Behind a car charger's socket lies a shallow chamber that collects rain, and this seal shuts it off from the electronics. It is held between the socket's flat back and a flat retainer, 1.7 mm apart. Both are discs of 28.2 mm radius, cut off by a flat 21.1 mm above the centre. The chamber's edge lies at 25.9 mm radius and, along the flat, 18.9 mm above the centre, and keeps 5.7 mm from the centre of each screw boss. Four such bosses, 6 mm across, cross the gap at (±20.3, ±14.2). Retainer sleeves also pass through: 9.9 mm across at (0, 0) and (±16, 0), and 6.7 mm at (±8, 11.2). Two unused cavities at (±8, -13.9) must be closed. The joint sees splashes and -30 to +50 °C; 20,000 are needed yearly.

The gap is fixed and the clamping force comes from four small screws, so the seal must be soft. Closed-cell silicone sponge, 2.5 mm thick, is squeezed to 1.7 mm, or 32%, and doesn't soak up water.

Everything is flat, so a steel-rule die cuts it from sheet. That asks for no thin strips. The narrowest web between two holes is about 5.4 mm.

The outline follows the disc and its flat. Holes of 10 and 6.8 mm fit closely round the sleeves. There are none at the two unused cavities, so the sheet itself closes them.

The bosses stand so near the edge that a 6.6 mm hole round each would leave a web of 0.1 mm. The holes run out to the edge as open slots instead. The seal still holds there, because about 2.4 mm of sponge lies between each slot and the chamber. The slots' outer corners are rounded to 0.8 mm.

The model, in CadQuery:

```python
"""Contact seal."""

from math import atan2, degrees, hypot

import cadquery as cq

BOSS = 6
SEAL_T = 2.5
WELL_FLAT = 18.9
POLES = {"PE": (0, 0), "L": (-16, 0), "N": (16, 0), "L2": (-8, -13.9), "L3": (8, -13.9), "CP": (-8, 11.2), "PP": (8, 11.2)}
POWER = dict(pin=6, mouth=5.8, slit=20, tube=13.8, sleeve=8, room=8.6, collar=9.8, barrel=6, wire=3.6, front=19.5, tail=-25)
EARTH = dict(POWER, front=21.5)  # mates first
SIGNAL = dict(pin=3, mouth=2.8, slit=23, tube=9.3, sleeve=4.5, room=5.3, collar=6.6, barrel=3.2, wire=1.2, front=17.5, tail=-20)
CONTACTS = {"L": POWER, "N": POWER, "PE": EARTH, "CP": SIGNAL, "PP": SIGNAL}
SOCKET_WALL = 2.5
SOCKET_R = 28.5
RETAINER_SCREWS = [(i * 20.3, j * 14.2) for i in (-1, 1) for j in (-1, 1)]


def flatted(r, flat, h):
    """Round disc of height h, cut off flat at y = flat."""
    beyond = cq.Workplane("XY").center(0, flat + r).rect(2 * r, 2 * r).extrude(h)
    return cq.Workplane("XY").circle(r).extrude(h).cut(beyond)


seal = flatted(SOCKET_R - 0.3, WELL_FLAT + SOCKET_WALL - 0.3, SEAL_T)
for x, y in RETAINER_SCREWS:
    notch = (
        cq.Workplane("XY")
        .center(2 * x, 2 * y)
        .slot2D(2 * hypot(x, y) + BOSS + 0.6, BOSS + 0.6, degrees(atan2(y, x)))
        .extrude(SEAL_T)
    )
    seal = seal.cut(notch)

# corners on the rim
seal = (
    seal.edges("|Z")
    .filter(lambda e: hypot(e.Center().x, e.Center().y) > SOCKET_R - 0.4 and abs(e.Center().y) > 1)
    .fillet(0.8)
)

for pole, size in CONTACTS.items():
    bore = cq.Workplane("XY").center(*POLES[pole]).circle((size["collar"] + 0.2) / 2).extrude(SEAL_T)
    seal = seal.cut(bore)

result = seal
```
